A cleaning robot drives up to its dock and takes 10 A at 29.2 V through two metal contacts on its front, which meet flat sprung plates and must stand at least 5 mm proud. Each contact passes through 5 mm of plastic, a 2 mm cover plate on a 3 mm wall, by holes with flat sides 7.2 mm apart, and inside it takes an M6 ring terminal 0.8 mm thick. The electrical joint must not loosen as the plastic creeps, the contact must not turn while it is fastened, the floor below is often wet, and with two on each robot 2,000 are needed a year.

Brass C360 conducts well and turns quickly, and 5 µm of nickel keeps the contact face from tarnishing. Even the thinnest section, 4.4 mm across, carries only 10 / 15.2 = 0.7 A/mm².

The head is 11 mm wide and stands 7 mm proud, with a domed end that finds the dock's plate at a slight angle.

Under the head, a neck milled 7 mm square bears on the holes' flat sides and stops the stud turning. It is exactly 5 mm long, as thick as the plastic. The first nut and its washer therefore seat on the neck's shoulder, and the terminal is clamped between two nuts. No plastic lies in that stack, so creep can't slacken it.

Behind the neck, a 2 mm relief lets the M6 thread run out. The stud ends 21 mm behind its head, long enough for both nuts and a spring washer.

The part in FreeCAD (millimetres):

```python
"""Charging stud. Its square neck keeps it from turning, and is as long as the plastic is thick: the first nut seats on metal."""

import math

import FreeCAD as App
import Part
from FreeCAD import Vector

WALL = 3
STUD_D = 11
STUD_H = 7
STUD_L = 21
CONTACT_PLATE = (56, 24, 2)
STUD_SQUARE = 7
STUD_NECK_D = 9
STUD_NECK_L = CONTACT_PLATE[2] + WALL


def turned(profile, radius):
    """A body of revolution about z through corners (diameter, z), closed by an arc that rounds the rim from the last corner to the first."""
    points = [Vector(d / 2, 0, z) for d, z in profile]
    start, end = points[-1], points[0]
    middle = Vector(end.x + radius * math.sqrt(0.5), 0, start.z + radius * math.sqrt(0.5))
    arc = Part.Arc(start, middle, end).toShape()
    face = Part.Face(Part.Wire(Part.makePolygon(points).Edges + [arc]))
    return face.revolve(Vector(0, 0, 0), Vector(0, 0, 1), 360)


def square_bar(side, z0, z1):
    """A square bar centred on z, from z0 to z1."""
    return Part.makeBox(side, side, z1 - z0, Vector(-side / 2, -side / 2, z0))


neck, relief = -STUD_NECK_L, -STUD_NECK_L - 2
head_r = STUD_D / 2 - 1
stud = turned([(STUD_D - 2 * head_r, STUD_H), (0, STUD_H),
               (0, -STUD_L), (5, -STUD_L), (6, 0.5 - STUD_L), (6, relief), (4.4, relief), (4.4, neck), (STUD_NECK_D, neck), (STUD_NECK_D, 0), (STUD_D, 0),
               (STUD_D, STUD_H - head_r)], head_r)
stud = stud.cut(square_bar(STUD_D, neck, 0).cut(square_bar(STUD_SQUARE, neck, 0)))

result = stud.removeSplitter()
Part.show(result)
```
